The lower leg of a small teaching robot is a pair of identical plates with the joints between them. We need the plate, 20 a year.

Datum: ankle axis, with the knee 112 mm straight above it.
- Knee and ankle: steel sleeves with 4.98 mm spigots locate the plate, and their play must stay small. The spigots can be faced to the plate's thickness.
- Push-rod pin: an M3 screw, 34.5 mm above the ankle and 50 mm behind the knee-ankle line.
- The plate's edges stop the ankle's swing on two cushions. The front edge must touch a corner 8 mm ahead of the ankle and 8 mm above it when the shin leans 16 degrees forward. The rear edge must touch a corner 26.5 mm behind and 10 mm above at 2.8 degrees back.
- The foot's top face is 7 mm below the ankle axis.
- Each joint puts up to 45 N on one plate.
- Students should see the joints through it, and it should be light.

Three pins call for a triangle, and both cushion corners come out 5.5 mm from the lines between pins. So the outline runs at 5.5 mm round all three: its straight edges meet the cushions at the right angles, and the ankle end clears the foot by 1.5 mm.

The plate is 3 mm cast acrylic, which is clear and leaves the laser with a clean edge. Twenty a year justify no tooling. The knee and ankle seats are drilled and reamed to 5 mm in a jig after cutting, because a laser-cut hole is tapered and too loose for a 4.98 mm spigot. The rod pin's screw gets a 3.2 mm clearance hole.

At a seat, 45 N over 5 x 3 mm is 3 MPa, and 3 mm of acrylic surrounds the hole. That leaves room to save mass, so two triangular windows are cut out. The ribs round them stay at least 9.5 mm wide, and a 13 mm post between them runs up to the rod pin. The window corners are rounded at 3 and 2.5 mm, since acrylic cracks from sharp ones.

The model, in build123d:

```python
"""Shin plate. Its origin is the knee axis, not the ankle; the ankle lies on +x, and +y points behind the leg."""

from build123d import *

CLEAR = {2: 2.2, 3: 3.2, 4: 4.3}                    # close clearance holes
SHIN_L = 112
SHIN_HEEL = (77.5, 50)                              # rod pin, along and behind the knee-ankle line
SHIN_SEAT_D = 5
SHIN_T, SHIN_R = 3, 5.5
SHIN_WINDOWS = [([(30, 8), (62, 8), (62, 31.5)], 3), ([(80.5, 7.5), (92, 7.5), (80.5, 22)], 2.5)]


def rounded(corners, radius):
    """The outline that runs at a radius round the given corners."""
    with BuildSketch(mode=Mode.PRIVATE) as outline:
        Polygon(*corners, align=None)
        offset(amount=radius)
    return outline.sketch


SHIN_PINS = [(0, 0), (SHIN_L, 0), SHIN_HEEL]

with BuildPart() as shin:
    with BuildSketch():
        add(rounded(SHIN_PINS, SHIN_R))
        for corners, radius in SHIN_WINDOWS:
            add(rounded(corners, radius), mode=Mode.SUBTRACT)
        with Locations(*SHIN_PINS[:2]):
            Circle(SHIN_SEAT_D / 2, mode=Mode.SUBTRACT)
        with Locations(SHIN_HEEL):
            Circle(CLEAR[3] / 2, mode=Mode.SUBTRACT)
    extrude(amount=SHIN_T)

result = shin.part
```
